Behind the trays of a delivery robot stand two uprights; two more stand in front. Heights are from the top plate they stand on, and y runs rearward from the robot's axis. At 115, 282, 449 and 616 mm, M5 screws at x = 60 and -60, one line for each upright, hold the tray brackets; the heights must stay adjustable. A liner covers the uprights' front at y = 203, and a round shell of 242 mm inside radius closes them in behind. The 5 mm plate takes screws from below, and a 3 mm tie plate joins both tops, no higher than 670 mm. Each level puts up to 192 N of weight on one upright, at y = 186, and braking adds 4.5 N forward. Dry, indoors; 1,200 a year.

Brackets that move up and down call for a slot, and standard 20 × 40 mm profile with 6 mm slots has one ready. It only needs sawing to 653 mm and tapping, so no tool is bought.

The long side lies across the robot, from 30 to 70 mm off the middle, which puts one slot exactly on the bracket's line at 60. The profile then reaches y = 223, where the shell's inside at its outer corner is at 231.7. Turned the other way it would reach 243 and hit the shell.

The weight acts 27 mm ahead of the upright's middle: 4 × 192 N × 27 mm = 21 N m. Braking adds 4.5 N × (115 + 282 + 449 + 616) mm = 6.6 N m at the foot. Counting only the 1.8 mm outer lips, that is about 33 MPa, low for 6063-T6.

Both cores are tapped M5, 18 mm deep, at each end. Two screws keep the upright from twisting, where one would not.

The model, in build123d:

```python
"""Rear beam. It stands on z = 0, centred on its own middle, with its long side along y; in the robot it is turned a quarter, so that this side lies across.
BAND_TOP, PLATE_TOP and REAR_BEAM_TOP are heights over the floor."""

import math
from build123d import *

WALL = 3  # of the band, a cover whose flange lies on the top plate
BAND_TOP = 290
PLATE_TOP = BAND_TOP - WALL
BEAM_W = 20
BEAM_L = 40
BEAM_CORE = 4.2
BEAM_TAP = 18
SLOT_OPEN, SLOT_LIP, SLOT_W, SLOT_DEEP = 6.2, 1.8, 11, 6.1
REAR_BEAM_TOP = 940


def both(half):
    """A whole outline from its right half, listed from the bottom up."""
    return [*half, *[(-p[0], *p[1:]) for p in reversed(half) if p[0]]]


def moved_in(points, by):
    """The corners of an anticlockwise outline with all its sides moved in; by is one size or one a corner."""
    moved = []
    for k, p in enumerate(points):
        a, b, c = (Vector(*q[:2]) for q in (points[k - 1], p, points[(k + 1) % len(points)]))
        mean = (b - a).normalized() + (c - b).normalized()
        b += Vector(-mean.Y, mean.X) * (2 * (by[k] if isinstance(by, list) else by) / mean.length**2)
        moved.append((b.X, b.Y, *p[2:]))
    return moved


def outline(points, inset=0):
    """The face of an anticlockwise outline (x, y, corner radius), or of its parallel that lies inset further in."""
    points, corners = moved_in(points, inset), []
    for k, p in enumerate(points):
        a, b, c = (Vector(*q[:2]) for q in (points[k - 1], p, points[(k + 1) % len(points)]))
        u, v = (b - a).normalized(), (c - b).normalized()
        turn = math.atan2(u.cross(v).Z, u.dot(v))
        r = p[2] - inset * math.copysign(1, turn) if len(p) > 2 else 0
        leg = r * math.tan(abs(turn) / 2)
        corners.append((b - u * leg, b + (v - u).normalized() * r * (1 / math.cos(turn / 2) - 1), b + v * leg) if r > 0 else (b,))
    edges = []
    for here, ahead in zip(corners, corners[1:] + corners[:1]):
        edges += [Edge.make_three_point_arc(*here)] if len(here) > 1 else []
        edges.append(Edge.make_line(here[-1], ahead[0]))
    return Face(Wire(edges))


def beam_section():
    """20 x 40 profile of the 6 mm slot system, long way along y."""
    taper = SLOT_DEEP - 3.5
    slot = both([(SLOT_W / 2 - taper, -SLOT_DEEP), (SLOT_W / 2, taper - SLOT_DEEP), (SLOT_W / 2, -SLOT_LIP), (SLOT_OPEN / 2, -SLOT_LIP), (SLOT_OPEN / 2, 1)])
    with BuildSketch() as section:
        RectangleRounded(BEAM_W, BEAM_L, 1.5)
        for turn in (0, 180):
            for face in (0, 90, -90):
                add(Rot(0, 0, turn) * Pos(0, BEAM_W / 2) * Rot(0, 0, face) * Pos(0, BEAM_W / 2) * outline(slot), mode=Mode.SUBTRACT)
        add(outline(both([(8, -2.8), (8, 2.8)])), mode=Mode.SUBTRACT)
        with GridLocations(0, BEAM_W, 1, 2):
            Circle(BEAM_CORE / 2, mode=Mode.SUBTRACT)
    return section.sketch


length = REAR_BEAM_TOP - PLATE_TOP

with BuildPart() as bar:
    extrude(beam_section(), amount=length)
    with Locations((0, 0, BEAM_TAP / 2), (0, 0, length - BEAM_TAP / 2)):
        with GridLocations(0, BEAM_W, 1, 2):
            Cylinder(5 / 2, BEAM_TAP, mode=Mode.SUBTRACT)

result = bar.part
```
